Rear wall of a nitrogen dry cabinet, 300 a year. It closes the chamber and carries the connections. Positions are across from the centreline (right positive, seen from the front) and up from the lower edge.

- Fits between side walls 897.6 mm apart, whose rear edges lie 18 mm behind its chamber face.
- Floor meets it 18 mm up, the roof's underside 1,734 mm up; the roof's edge ends at 1,752 mm.
- A cap rests on it 1,794.8 mm up, with M4 screws at ±220, 11 mm behind the chamber face.
- Into the chamber: M16 gas inlet (416, 1,568), M32 relief valve (190, 76), M12 humidity probe (-200, 56).
- Above the roof: M8 supply socket (217, 1,772), M5 earth stud (120, 1,772), probe lead with its plug (-200, 1,772).
- Three shelf uprights at -320, 0 and 320 bring about 2,100 N.
- At most 18 kg.

I fold the back from one sheet of 304 as a shallow tray with its four flanges turned away from the chamber. The inside stays flat for uprights and fittings. The 18 mm flanges end flush with the side walls' rear edges, so the long seams can be welded and dressed from outside.

The sheet is 1.21 mm thick. With flanges it is about 1.7 m², so 1.7 x 1.21 x 7.9 = 16 kg; the next gauge, 1.52 mm, would give 20 kg.

The panel runs on above the roof and closes the hollow under the cap. Socket, earth stud and probe lead pass there, outside the chamber, so their holes need no gas seal. The lead's opening is 42 x 26 mm, and its height keeps it clear of both the roof's edge and the top bend. Only three holes reach the gas: 16.5, 32.5 and 12.3 mm, each for a bulkhead thread.

The top flange has two 5.4 mm holes for pressed-in M4 nuts, as the sheet itself would hold under two turns of thread.

CAD program (CadQuery, mm):

```python
"""Back. The origin is the middle of the chamber face; x points right seen from the front, y down and z out of the cabinet.

The heights listed below count from the ground, 94 under the back's lower edge, and the depths from the doors' faces.
"""

import cadquery as cq

W, D, H = 900, 600, 1890
T = 1.21
LONG_R = 2.4  # inside radius of the four bends
BASE = 94
FLANGE = 18
RAIL = 30
INNER = W / 2 - T
FRAME_Y, BACK_Y = RAIL + T, D - FLANGE  # the chamber's front and rear faces
PANEL_H = H - T - BASE
PANEL_Z = (H - T + BASE) / 2
CAP_SCREWS = [(x, y) for y in (FRAME_Y - 11, BACK_Y + 11) for x in (-220, 220)]
CLINCH = {3: (4.2, 6.3, 1.5), 4: (5.4, 7.9, 2), 5: (6.4, 8.7, 2)}  # hole, body, height
METER_Z = 1662
HOSE_X = 416
INLET, RELIEF, JACK, EARTH = (HOSE_X, METER_Z), (190, 170), (217, 1866), (120, 1866)  # x and height on the back
PROBE = (-200, 150)  # x and height on the back: just over the floor, where moist air, heavier than nitrogen, stays longest
LOOM_W = 42
LOOM_H = 26


def channel(plane, width, depth, t=T, r=T):
    """The section of a channel on its back."""
    x, bend = width / 2, r + t
    return (
        cq.Workplane(plane)
        .moveTo(-x, depth)
        .lineTo(-x, bend)
        .tangentArcPoint((bend, -bend))
        .lineTo(x - bend, 0)
        .tangentArcPoint((bend, bend))
        .lineTo(x, depth)
        .lineTo(x - t, depth)
        .lineTo(x - t, bend)
        .tangentArcPoint((-r, -r))
        .lineTo(bend - x, t)
        .tangentArcPoint((-r, r))
        .lineTo(t - x, depth)
        .close()
    )


def pan(width, height, depth, t=T, r=T):
    """A tray on its back with closed, relieved corners."""
    bend = r + t
    gap = t + 0.2
    body = channel("YZ", height, depth, t, r).extrude(width / 2 - bend, both=True)
    body = body.union(channel("XZ", width, depth, t, r).extrude(height / 2 - bend, both=True))
    # above the bends, the flanges run on into the corners
    flanges = cq.Workplane("XY", origin=(0, 0, bend))
    long_sides = flanges.rarray(width - t, 1, 2, 1).rect(t, height - 2 * gap).extrude(depth - bend)
    short_sides = flanges.rarray(1, height - t, 1, 2).rect(width - 2 * gap, t).extrude(depth - bend)
    return body.union(long_sides).union(short_sides)


back = pan(2 * INNER, PANEL_H, FLANGE, r=LONG_R)

for (x, z), d in ((INLET, 16.5), (RELIEF, 32.5), (JACK, 8.2), (EARTH, 5), (PROBE, 12.3)):
    back = back.cut(cq.Workplane("XY").center(x, PANEL_Z - z).circle(d / 2).extrude(T))

loom = (
    cq.Workplane("XY")
    .center(PROBE[0], PANEL_Z - JACK[1])
    .rect(LOOM_W, LOOM_H)
    .extrude(T)
    .edges("|Z")
    .fillet(6)
)
back = back.cut(loom)

screws = (
    cq.Workplane("XZ", origin=(0, -PANEL_H / 2, 0))
    .pushPoints([(x, y - BACK_Y) for x, y in CAP_SCREWS[2:]])
    .circle(CLINCH[4][0] / 2)
    .extrude(-T)
)
result = back.cut(screws)
```
